Two inductive switches tell the control that the torch carriage nears either end of the beam. I need the piece that holds them.

Datum: the front upper edge of the carriage plate, y to the rear, z up. The plate is 25 thick. Its top edge has two M8 threads at y = 12.5, 34 apart. Midway between them in x, the switches stand upright at y = 110 and y = 145. They are M12 x 1, 90 long, with one lock nut each, and sense steel at up to 4 mm. The cams pass below with their tops at z = -60.

Expect a careless hand to push down with 100 N at the outer switch. Thirty a year.

The outer switch hangs 120 behind the carriage, so the piece is a short cantilever. I saw it from 60 x 8 flat bar in S235, 165 long, and lay it on the plate's top edge.

Two 9 mm holes take the M8 screws. Two M12 x 1 threads hold the switches, so each can be screwed up or down to set its gap and locked with its single nut. With the switch face 65 below the bar's top, the gap to the cam is 3 mm, inside the 4 mm range.

A 100 N push at y = 145 bends the bar over the plate's rear edge with 12 Nm. On 60 x 8 that is 19 MPa. The bar runs 20 past the outer switch to give its nut a full seat.

CAD program (CadQuery, mm):

```python
"""Switch bar. The plate's front upper edge lies at y = -40, z = 0, so y here is 40 less than in the brief; the bar's middle is at x = -235."""

import cadquery as cq

CLEAR = {4: 4.5, 5: 5.5, 6: 6.6, 8: 9, 10: 11, 12: 13.5, 16: 17.5, 20: 22}


def both(offset, centre=0):
    return centre - offset, centre + offset


def grid(us, vs):
    return [(u, v) for u in us for v in vs]


CARRIAGE_Y = (-40, -15)
CARRIAGE_MID_Y = -27.5
SWITCH_BAR = (60, 165, 8)
SWITCH_BAR_X = -235
CROSS_SWITCH_Y = (70, 105)
SWITCH_BAR_SCREWS = grid(both(17, SWITCH_BAR_X), [CARRIAGE_MID_Y])


width, length, thick = SWITCH_BAR
result = (
    cq.Workplane("XY")
    .box(width, length, thick, centered=(True, False, False))
    .translate((SWITCH_BAR_X, CARRIAGE_Y[0], 0))
    .cut(cq.Workplane("XY").pushPoints(SWITCH_BAR_SCREWS).circle(CLEAR[8] / 2).extrude(thick))
    .cut(cq.Workplane("XY").pushPoints(grid([SWITCH_BAR_X], CROSS_SWITCH_Y)).circle(12 / 2).extrude(thick))
)
```
